- Holds four AA cells (14.5 x 50.5 mm at most) in a toy dog's belly, loaded from below, and ties gearbox and body shells together.
- Datum: the middle of the cells; x to the tail, y up, z sideways.
- Contacts: 8.6 mm square, 0.3 mm plates. Plus ones stand 1.1 mm off the end wall, spring ones take 5.2 mm. The front ones have solder tags; the rear ones are twins, a plus and a spring joined by a 3 mm neck.
- A cell put in the wrong way round must not make contact.
- Gearbox above: underside at y = 16.3, two 3.15 mm holes at x = -12.5 and 19.5.
- Body shells: tubes for 2.6 mm screws end at z = ±21, at (27.5, 16.5), (1.5, -7.5) and (32.5, -3). The screws go 5.4 mm into the tray.
- Door: its screw boss and two cross ribs end at y = -11.7. The ribs are hollowed for the lower cells, which hang out of the tray to y = -14.7, and the door's skin lies below them. An M2.5 screw comes up at x = 34.5 and is undone for every change of cells.
- 100,000 a year.

The cells lie two by two at 14.8 mm pitch, in a bay 56.6 mm long: cell, plus contact and spring. The tray is moulded in ABS with 1.5 mm walls and is open below.

Contacts slide into slots in thickened end walls, the lower ones from the rim and the upper ones through the roof. Lips 6.4 mm apart stand in front of each. A cell's pip passes between them, but a flat end stops at least 0.5 mm short of the plus contact. Notches in the front wall let the upper tags out.

To tie the body together, three bosses on each side stand out to z = 21, with cored holes for the screws. One is on the bay's own wall, and two are on a plate that reaches past it. The first one's hole opens into the bay 5.8 mm down, so a screw 1 mm longer would touch a cell there. Two 3 mm pegs on the roof place the gearbox.

A tapped plastic hole would wear out with the cell changes. The door's screw therefore meets a steel nut in a hexagonal pocket behind the bay. The pocket's rim is moulded upright and then hot-formed over the nut, so the screw can't push it out when the door is put back.

The model, in CadQuery:

```python
"""Battery tray. The rim of the nut's pocket is hot-staked over the nut.

Drawn in the whole toy's coordinates: the middle of the cells, the brief's datum, lies at TRAY_AT (x = 33, y = 39), z = 0.
"""

import math
import cadquery as cq

LEFT, RIGHT = 1, -1
SIDES = (LEFT, RIGHT)
DRAFT = 0.6
FAR = 60
SLOPE = math.tan(math.radians(DRAFT))
SCREW_PILOT, SCREW_BOSS = 2.1, 5.2
LUG = 2.0
SHOULDER, HIP = (-2, 67), (75, 67)
TRAY_SCREWS, TRAY_BOSS_Z = [(60.5, 55.5), (34.5, 31.5), (65.5, 36)], 21
DOOR_SCREW_X = 67.5
DRIVE_X = (SHOULDER[0] + HIP[0]) / 2
CASE_PEG_X = 16
CASE_PEG = 3
CELL_LENGTH = 50.3
CELL_PITCH = 14.8
CONTACT_W = 8.6
CONTACT_NECK = 3
TAG_W = 2.4
PLUS_REACH, SPRING_REACH, SLOT_T, LIP_REACH, LIP_GAP = 1.1, 5.2, 0.5, 1.8, 6.4  # from the wall: only a cell's pip gets between the lips to a plus contact
TRAY_AT, TRAY_WALL, TRAY_RIM, TRAY_ROOF, TRAY_SIDE = (33, 39), 1.5, 27.3, 53.7, 15
NUT_Y, NUT_LIP = TRAY_RIM + 2, (3.6, 0.7)  # the lip over the nut: its hole and height
BAY = CELL_LENGTH + PLUS_REACH + SPRING_REACH


def plan(x, y, z=0):
    """The view from above: its z is the height."""
    return cq.Workplane(cq.Plane((x, y, z), (1, 0, 0), (0, 1, 0)))


def group(parts):
    """Several parts on one stack, to be joined or cut together."""
    stack = cq.Workplane()
    for part in parts:
        stack.add(part)
    return stack


def post(at, d, tip, root):
    """A boss or a cored hole along z: d across at its tip, with draft toward its root."""
    length = abs(root - tip)
    return cq.Solid.makeCone(d / 2, d / 2 + length * SLOPE, length, cq.Vector(*at, tip), cq.Vector(0, 0, root - tip))


def rib(xs, zs, tip, root):
    """A rib that stands along y: it fills xs and zs at its tip, with draft toward its root."""
    width, thick = abs(xs[1] - xs[0]), abs(zs[1] - zs[0])
    grow = 2 * abs(root - tip) * SLOPE
    return (
        plan(sum(xs) / 2, tip, sum(zs) / 2)
        .rect(width, thick)
        .workplane(offset=root - tip)
        .rect(width + grow, thick + grow)
        .loft(ruled=True)
    )


def pilot(at, mouth, floor):
    """The cored hole that a tapping screw cuts its thread in."""
    return post(at, SCREW_PILOT - 2 * abs(floor - mouth) * SLOPE, floor, mouth)


def pin(x, y0, y1, d):
    """A locating pin from y0 to its pointed tip at y1."""
    lead = 0.4
    return (
        cq.Workplane("XY", origin=(x, 0, 0))
        .polyline([
            (0, y0),
            (d / 2 + (y1 - lead - y0) * SLOPE, y0),
            (d / 2, y1 - lead),
            (d / 2 - 0.75 * lead, y1),
            (0, y1),
        ])
        .close()
        .revolve(360, (0, 0, 0), (0, 1, 0))
    )


def blade(x, z, tip, root):
    """The room of a lug that stands along y, with draft on both faces."""
    half = (LUG - 0.1) / 2
    return rib((x - FAR / 2, x + FAR / 2), (z - half, z + half), tip, root)


CELL_ROWS = [TRAY_AT[1] + s * CELL_PITCH / 2 for s in (-1, 1)]


def bay(wall=0.0):
    """The room for four LR6 cells, 14.5 x 50.5 at most, or with wall its outside."""
    x, half = TRAY_AT[0], BAY / 2 + wall - (TRAY_ROOF + wall - CELL_ROWS[0]) * SLOPE
    return rib((x - half, x + half), (-TRAY_SIDE - wall, TRAY_SIDE + wall), TRAY_ROOF + wall, TRAY_RIM)


def at_end(end, reach, zs, tip, root):
    """A prism that stands along y by the bay's front (-1) or rear (+1) wall, between two reaches from it."""
    return rib([TRAY_AT[0] + end * (BAY / 2 - r) for r in reach], zs, tip, root)


def contact_seats(end, way):
    """The lower (-1) or upper (+1) contacts slide into these from the rim or through the roof, behind two lips each."""
    floor = TRAY_AT[1] + way * (CELL_PITCH - CONTACT_W) / 2
    mouth = TRAY_ROOF + TRAY_WALL + 1 if way > 0 else TRAY_RIM - 1
    columns = [[side * CELL_PITCH / 2 + s * width / 2 for s in SIDES] for width in (CONTACT_W + 0.1, LIP_GAP) for side in SIDES]
    return [
        *(at_end(end, (0, SLOT_T), zs, floor, mouth) for zs in columns[:2]),
        *(at_end(end, (SLOT_T / 2, SPRING_REACH + 0.3), zs, floor, mouth) for zs in columns[2:]),
        at_end(end, (0, SPRING_REACH + 0.3), (-CELL_PITCH / 2, CELL_PITCH / 2), TRAY_AT[1] + way * (CELL_PITCH - CONTACT_NECK - 0.4) / 2, mouth),
    ]


def contact_lips(end):
    """A thick end wall, in which the seats are cut. The cells' pips pass it in two grooves."""
    grooves = [
        at_end(end, (SLOT_T, 2 * LIP_REACH), [side * CELL_PITCH / 2 + s * (LIP_GAP / 2 - 0.1) for s in SIDES], CELL_ROWS[1], TRAY_RIM - 1)
        for side in SIDES
    ]
    wall = at_end(end, (-0.6, LIP_REACH - 0.2), (-TRAY_SIDE - 0.6, TRAY_SIDE + 0.6), TRAY_RIM, TRAY_ROOF + 0.5)
    return wall.cut(group(grooves))


def tag_notches():
    """The upper contacts' tags come out through these in the front wall."""
    return [
        at_end(-1, (-2 * TRAY_WALL, SLOT_T / 2), [side * CELL_PITCH / 2 + s * (TAG_W / 2 + 0.5) for s in SIDES], CELL_ROWS[1] + CONTACT_W / 2, TRAY_ROOF + TRAY_WALL + 1)
        for side in SIDES
    ]


# It is the chassis too: three screws go into it from each side.
rear, top = TRAY_AT[0] + BAY / 2 + 0.5, TRAY_ROOF + TRAY_WALL
(top_x, top_y), _, (low_x, low_y) = TRAY_SCREWS
hole, height = NUT_LIP

cheeks = (
    cq.Workplane("XY", origin=(0, 0, TRAY_SIDE))
    .polyline([
        (rear, TRAY_RIM),
        (low_x - 1, TRAY_RIM),
        (low_x - 1, TRAY_RIM + 1),
        (low_x + 3.6, TRAY_RIM + 1),
        (low_x + 3.2, low_y + 3),
        (top_x + 3, top_y + 3.2),
        (top_x - 3, top_y + 3.2),
        (top_x - 7, top - 1),
        (rear, top - 1),
    ])
    .close()
    .extrude(TRAY_WALL + 0.5)
    .intersect(blade(rear, TRAY_SIDE + TRAY_WALL - 0.2, top_y + 4, TRAY_RIM))
    .union(group(post(at, SCREW_BOSS, TRAY_BOSS_Z, TRAY_SIDE + 1) for at in TRAY_SCREWS))
    .mirror("XY", union=True)
)

nut_shelf = cq.Workplane("XY", origin=(rear, TRAY_RIM, -5)).box(DOOR_SCREW_X + 4.2 - rear, 2, 10, centered=False)
nut_boss = cq.Solid.makeCone(
    4, 4 + (2 + height) * SLOPE, 2 + height, cq.Vector(DOOR_SCREW_X, NUT_Y + 2 + height, 0), cq.Vector(0, -1, 0)
)
nut_pocket = plan(DOOR_SCREW_X, NUT_Y).polygon(6, 2 * 2.55 / math.cos(math.pi / 6)).extrude(3)
door_screw = plan(DOOR_SCREW_X, TRAY_RIM).circle(2.7 / 2).extrude(3)
pilots = [pilot(at, side * TRAY_BOSS_Z, side * (TRAY_SIDE - 0.1)) for at in TRAY_SCREWS for side in SIDES]
pegs = [pin(DRIVE_X + s * CASE_PEG_X, top - 0.5, top + 2.2, CASE_PEG) for s in SIDES]

tray = (
    cheeks
    .union(group([bay(TRAY_WALL), nut_shelf, nut_boss]))
    .cut(nut_pocket)
    .cut(group([bay(), door_screw, *pilots]))
    .union(group([*(contact_lips(end) for end in (-1, 1)), *pegs]))
    .cut(group(seat for end in (-1, 1) for way in (-1, 1) for seat in contact_seats(end, way)))
    .cut(group(tag_notches()))
)

# the lip over the nut
tray = (
    tray
    .union(plan(DOOR_SCREW_X, NUT_Y + 2).circle(7 / 2).extrude(height))
    .cut(plan(DOOR_SCREW_X, NUT_Y + 2).circle(hole / 2).extrude(FAR - NUT_Y - 2))
)

result = tray
```
